Each wheel fork of our household robot is steered through a spur gear, and this pinion drives it. The gear has 72 teeth, module 1.5, 20° pressure angle and a 10 mm face. The centres are 69 mm apart.

Take the free end of the motor shaft as zero, with plus toward the motor. The gear's face runs from 0.5 to 10.5 mm. The shaft is 12 mm across up to a 15 mm collar at 25 mm. It has a 4 x 4 x 16 mm key, centred at 12 mm. Turning fork parts pass 2 mm below zero, so nothing may hang lower.

Motor and pinion are lowered together through a 36 mm hole. Peak torque at the gear is 28 N m, and steering reverses constantly. No grease is allowed above the floor. Quantity: 12 a year.

The centre distance fixes the teeth: 2 x 69 / 1.5 − 72 = 20. The tip diameter is then 33 mm, which passes the 36 mm hole with 1.5 mm all round.

The toothed part is 11 mm long and overlaps the gear by 0.5 mm at each side. Above it a 24 mm hub runs up to the collar, so the pinion is 25 mm long and its height needs no setting. An M4 set screw in the hub, a quarter turn from the keyway, keeps it from sliding down.

The peak tooth force is 28 N m / 0.054 m = 519 N. With a form factor of 0.32, the root stress is 519 / (10 x 1.5 x 0.32) = 108 MPa. Wear matters more, since the teeth run on dry film. So the blank is turned from 42CrMo4, broached and hobbed, its teeth are hardened, and the bore is ground last. The teeth are cut 0.12 mm thin, for backlash.

CAD program (build123d, mm):

```python
"""Steering pinion."""

import math
from collections import namedtuple
from functools import cache
from build123d import *

PINION_KEY = (4, 4, 16, 2.5)
GEAR_MODULE = 1.5
PINION_TEETH = 20
GEAR_W = 10
BACKLASH = 0.12
STEER_SHAFT = 12
PINION_HUB_D = 24
PINION_L = 25
METRIC = {3: (0.5, 3.4, 5.5, 2.5), 4: (0.7, 4.5, 7, 3), 5: (0.8, 5.5, 8.5, 4), 6: (1, 6.6, 10, 5), 8: (1.25, 9, 13, 6)}
COUNTERBORE = {3: 5.9, 4: 7.6, 5: 9.2, 6: 10.8}
SUNK = 0.3  # a countersunk head lies this far under the surface
UP = (0, 0, 1)
CUT = Mode.SUBTRACT


def sin(degrees):
    return math.sin(math.radians(degrees))


def cos(degrees):
    return math.cos(math.radians(degrees))


def tan(degrees):
    return math.tan(math.radians(degrees))


def circle(pcd, count, z, turn=0):
    """Points on a bolt circle."""
    return [(pcd / 2 * cos(turn + 360 * k / count), pcd / 2 * sin(turn + 360 * k / count), z) for k in range(count)]


def contour(profile):
    """Radius and height of each corner of a turned profile, which is given as (diameter, z) or (diameter, z, chamfer)."""
    points, corners = [Vector(p[0] / 2, p[1]) for p in profile], []
    for k, (point, given) in enumerate(zip(points, profile)):
        beside = (points[k - 1], points[(k + 1) % len(points)])
        corners += [point + (other - point).normalized() * given[2] for other in beside] if len(given) > 2 else [point]
    return [(p.X, p.Y) for p in corners]


def turned(profile, mode=Mode.ADD):
    with BuildSketch(Plane.XZ) as half:
        Polygon(*contour(profile), align=None)
    revolve(half.sketch, Axis.Z, mode=mode)


def block(xs, ys, zs, mode=Mode.ADD):
    with Locations((min(xs), min(ys), min(zs))):
        Box(*(abs(b - a) for a, b in (xs, ys, zs)), align=Align.MIN, mode=mode)


def span(width, middle=0):
    return middle - width / 2, middle + width / 2


Drilling = namedtuple("Drilling", "kind size at along depth extra")


def radial_holes(kind, size, d, count, z, depth, extra=0, turn=0):
    return [Drilling(kind, size, Vector(p), Vector(-p[0], -p[1], 0).normalized(), depth, extra) for p in circle(d, count, z, turn)]


def sink_d(size):
    return 2.24 * size + 2 * SUNK


def hole_d(h):
    return METRIC[h.size][1] if h.kind in ("clear", "counterbored", "countersunk") else h.size + (h.kind == "insert")


def hole_steps(h):
    """Diameter and depth at each corner of a hole."""
    d = hole_d(h)
    if h.kind == "counterbored":
        return [(COUNTERBORE[h.size], 0), (COUNTERBORE[h.size], h.extra), (d, h.extra), (d, h.depth)]
    if h.kind == "countersunk":
        return [(sink_d(h.size) + 1, -0.5), (d, (sink_d(h.size) - d) / 2), (d, h.depth)]
    if h.kind == "tapped" and h.extra:
        return [(d, 0), (d, h.depth), (d - METRIC[h.size][0], h.depth), (d - METRIC[h.size][0], h.depth + h.extra)]
    return [(d, 0), (d, h.depth)]


def drilled(drillings):
    tools = []
    for h in drillings:
        steps = hole_steps(h)
        half = Face(Wire.make_polygon([(d / 2, 0, z) for d, z in [(0, steps[0][1]), *steps, (0, steps[-1][1])]]))
        tools.append(Plane(h.at, z_dir=h.along) * Solid.revolve(half, 360, Axis.Z))
    add(tools, mode=CUT)


def keyway_top(key, bore):
    return bore / 2 + key[1] - key[3] + 0.3


def keyway(key, bore, z0, z1):
    block((0, keyway_top(key, bore)), span(key[0]), (z0, z1), CUT)


PINION_TIP_D = GEAR_MODULE * (PINION_TEETH + 2)
PINION_PROFILE = [(STEER_SHAFT, 0, 0.4), (PINION_TIP_D, 0), (PINION_TIP_D, GEAR_W + 1), (PINION_HUB_D, GEAR_W + 1), (PINION_HUB_D, PINION_L, 0.5), (STEER_SHAFT, PINION_L, 0.4)]
PINION_SET_HOLE = radial_holes("tapped", 4, PINION_HUB_D, 1, PINION_L - 6, (PINION_HUB_D - STEER_SHAFT) / 2 + 0.5, turn=90)


def tooth_gaps(teeth):
    """The gaps of a 20 degree involute gear with a tooth on +x."""
    pitch = GEAR_MODULE * teeth / 2
    base, root, tip = pitch * cos(20), pitch - 1.25 * GEAR_MODULE, pitch + GEAR_MODULE + 0.3

    def flank(r):
        roll = math.acos(min(base / r, 1))
        turn = (math.pi * GEAR_MODULE / 2 + BACKLASH) / (2 * pitch) - (tan(20) - math.radians(20)) + math.tan(roll) - roll
        return r * math.cos(turn), r * math.sin(turn)

    start = max(base, root + 0.3)
    upper = [flank(root)] + [flank(start + (tip - start) * k / 3) for k in range(4)]
    lower = [(x, -y) for x, y in upper]
    with BuildSketch() as gap:
        with BuildLine():
            Polyline(upper[1], upper[0], lower[0], lower[1])
            Spline(*lower[1:])
            Line(lower[-1], upper[-1])
            Spline(*upper[1:])
        make_face()
    with BuildSketch() as gaps:
        with PolarLocations(0, teeth, 180 / teeth):
            add(gap.sketch_local)
    return gaps.sketch_local


@cache
def make_pinion():
    gaps = tooth_gaps(PINION_TEETH)
    with BuildPart() as pinion:
        turned(PINION_PROFILE)
        extrude(gaps, GEAR_W + 1, dir=UP, mode=CUT)
        keyway(PINION_KEY, STEER_SHAFT, 0, PINION_L)
        drilled(PINION_SET_HOLE)
    return pinion.part


result = make_pinion()
```
